- Steadies the upper part of a glue syringe, which is dropped in from above and changed by hand without tools.
- Datum: barrel axis; upper end of the holder plate.
- Barrel: 25.4 mm outside, plastic. Its ears are 32 above the datum. Its weight rests elsewhere while upright.
- Holder plate: 37 to 45 behind the axis, with M3 threads in its upper end, 11 to each side and 41 behind.
- A second plate behind it, its face 45 behind the axis, rises 11 above the datum.
- The whole tool turns about a vertical axis 97 behind and 45 to the left. A column comes within 133 of that axis.
- Load: 20 N sideways when the syringe leans.
- 400 machines a year, one each.

The barrel has to slide in by hand but not rattle, so the bore is 25.6, with a small chamfer at the top. A thumb screw through the left side holds the barrel when it leans; its M4 thread runs through the full wall there.

I mill the ring from 6061-T6 plate. It is 11 high, level with the plate behind, which backs it up. That leaves 6.2 of wall at each side of the bore and room to sink the heads of two M3 screws.

The column shapes the front. With square corners a 38 wide ring would sweep a radius of 132.5, only half a millimetre inside the limit. Cutting the corners by 8 brings this down to 129.

CAD program (CadQuery, mm):

```python
"""Holder ring. Origin: on the tool's turning axis, 35 above the datum; the barrel's axis stands at x = 45, y = -97."""

import cadquery as cq

BOTH = (-1, 1)
CLEAR = {3: 3.4, 4: 4.5, 5: 5.5, 6: 6.6, 8: 9.0}
COUNTERBORE = {3: (6.5, 3.2), 4: (8.0, 4.4), 5: (10.0, 5.4)}  # diameter, depth
LEAD_IN = 0.5
HUB_FRONT = -33
HANGER_T = 6
ARC_T = 5
ARC_Y = HUB_FRONT - HANGER_T - ARC_T
PIVOT_X = 45
HOLDER_T = 8
HOLDER_TOP = -35
HOLDER_HALF = 19
SWING_Y, HOLDER_Y = ARC_Y - HOLDER_T, ARC_Y - 2 * HOLDER_T
RING_T = 11
BARREL_Y = -97
RING_BORE = 25.6
RING_HOLES = [(PIVOT_X + s * 11, HOLDER_Y + HOLDER_T / 2) for s in BOTH]

top = HOLDER_TOP + RING_T
front = BARREL_Y - HOLDER_HALF

ring = (
    cq.Workplane("XY", origin=(PIVOT_X, front, HOLDER_TOP))
    .box(2 * HOLDER_HALF, SWING_Y - front, RING_T, centered=(True, False, False))
    .edges("|Z and <Y")
    .chamfer(8)
)

# Barrel bore with its lead-in
ring = (
    ring.faces(">Z")
    .workplane(origin=(PIVOT_X, BARREL_Y, top))
    .hole(RING_BORE)
    .faces(">Z")
    .edges("%CIRCLE")
    .chamfer(LEAD_IN)
)

# Counterbored M3 screw holes
ring = (
    ring.faces(">Z")
    .workplane(origin=(0, 0, top))
    .pushPoints(RING_HOLES)
    .cboreHole(CLEAR[3], *COUNTERBORE[3])
)

# M4 tapped hole from the left side into the bore
tap = (
    cq.Workplane("YZ", origin=(PIVOT_X - HOLDER_HALF, BARREL_Y, top - RING_T / 2))
    .circle(4 / 2)
    .extrude(HOLDER_HALF - RING_BORE / 2 + 1)
)

result = ring.cut(tap)
```
